Air enters each digit's polyethylene bellows on a therapy glove through this fitting, which also passes the bellows' thrust to an anchor. With the middle of the anchor's fork as datum, the fork is 4 mm long and 8.1 mm wide, with a channel 5.3 mm wide whose floor lies 2.6 mm below the axis and whose hooks lie 2.85 mm above it; the bellows' neck, 8.8 mm in bore and 3 mm long, starts 3.3 mm ahead, and a 4 x 2.5 mm air tube arrives from behind. Pressure of 100 kPa pushes it back with 13.7 N and suction pulls it forward with 8 N, the curved bellows must not turn, the joints must be airtight, and 100,000 are needed a year.

The bellows is polyethylene, so the fitting is HDPE: the neck can be welded to it all round, where a polyamide would not fuse.

The middle is a 5.2 mm square seat, 4.2 mm long, which drops into the fork and cannot turn. A flange of 13 mm diameter and 1.2 mm thickness bears on both arms of the fork under pressure. A 6.5 mm collar on the other side stands 0.65 mm beyond the flats and takes the suction.

The spigot is 8.84 mm, a light press in the neck, with a tapered tip to start it. Behind, a 6 mm barb with a 3.1 mm crest stretches the 2.5 mm tube by 0.6 mm.

The bore steps from 1.5 mm in the barb to 2.2 mm in the seat and 6 mm in the spigot. This keeps seat and spigot walls near 1.4 mm, so they cool evenly. The mould parts along the axis, and two core pins meet at the step.

The model, in FreeCAD:

```python
"""Inlet nipple."""

import FreeCAD as App
import Part
from FreeCAD import Vector

ROOT_D = 9.6
BELLOWS_WALL = 0.4
NECK_L = 3
SEAT_W = 5.2
SEAT_L = 4.2
LINK_D = 6.5
FLANGE_D = 13
FLANGE_T = 1.2
FLANGE_DRAFT = 0.1
NUB_D = 7.6
SPIGOT_D, SPIGOT_BORE, LINK_BORE = ROOT_D - 2 * BELLOWS_WALL + 0.04, 6, 2.2
END_FACE = SEAT_L / 2 + FLANGE_T
COLLAR_L = 1.4
SEAT_END = (SEAT_L / 2, SEAT_W - 1)
TUBE_BARB = dict(length=6, stem=2.8, crest=3.1, tip=2.7, bore=1.5)


def outline(points):
    """The half section of a round piece along X, from (x, diameter) pairs."""
    corners = [Vector(x, d / 2, 0) for x, d in points]
    return Part.Face(Part.makePolygon(corners + corners[:1]))


def spigot(face):
    """A flange, and the spigot that a bellows' neck is welded on."""
    tip = face + NECK_L
    return [
        (face - FLANGE_T, NUB_D),
        (face - FLANGE_T + FLANGE_DRAFT, FLANGE_D),
        (face - FLANGE_DRAFT, FLANGE_D),
        (face, SPIGOT_D),
        (tip - 0.6, SPIGOT_D),
        (tip, SPIGOT_D - 0.7),
    ]


def spigot_bore(face):
    return [(face, LINK_BORE + 0.2), (face + 0.4, SPIGOT_BORE), (face + NECK_L, SPIGOT_BORE + 0.2)]


def barb_points(barb, start=0):
    middle = start + barb["length"] / 2
    return [
        (start, barb["stem"]),
        (middle, barb["stem"]),
        (middle, barb["crest"]),
        (start + barb["length"], barb["tip"]),
    ]


def mirrored(points):
    return [(-x, d) for x, d in points[::-1]]


def solid(points):
    face = outline([(points[0][0], 0), *points, (points[-1][0], 0)])
    return face.revolve(Vector(0, 0, 0), Vector(1, 0, 0), 360)


def fitting(outside, bore):
    """Round, but for the square seat at its origin."""
    seat = Part.makeBox(SEAT_L, SEAT_W, SEAT_W, Vector(-SEAT_L / 2, -SEAT_W / 2, -SEAT_W / 2))
    body = solid(outside).fuse(seat).removeSplitter()
    return body.cut(solid(bore)).removeSplitter()


base = SEAT_L / 2 + COLLAR_L
tail = [SEAT_END, (SEAT_L / 2, LINK_D), (base, LINK_D), *barb_points(TUBE_BARB, base)]

result = fitting(
    [*mirrored(tail), SEAT_END, *spigot(END_FACE)],
    [
        (-base - TUBE_BARB["length"], TUBE_BARB["bore"]),
        (-SEAT_L / 2, TUBE_BARB["bore"]),
        (-SEAT_L / 2, LINK_BORE),
        *spigot_bore(END_FACE),
    ],
)
Part.show(result)
```
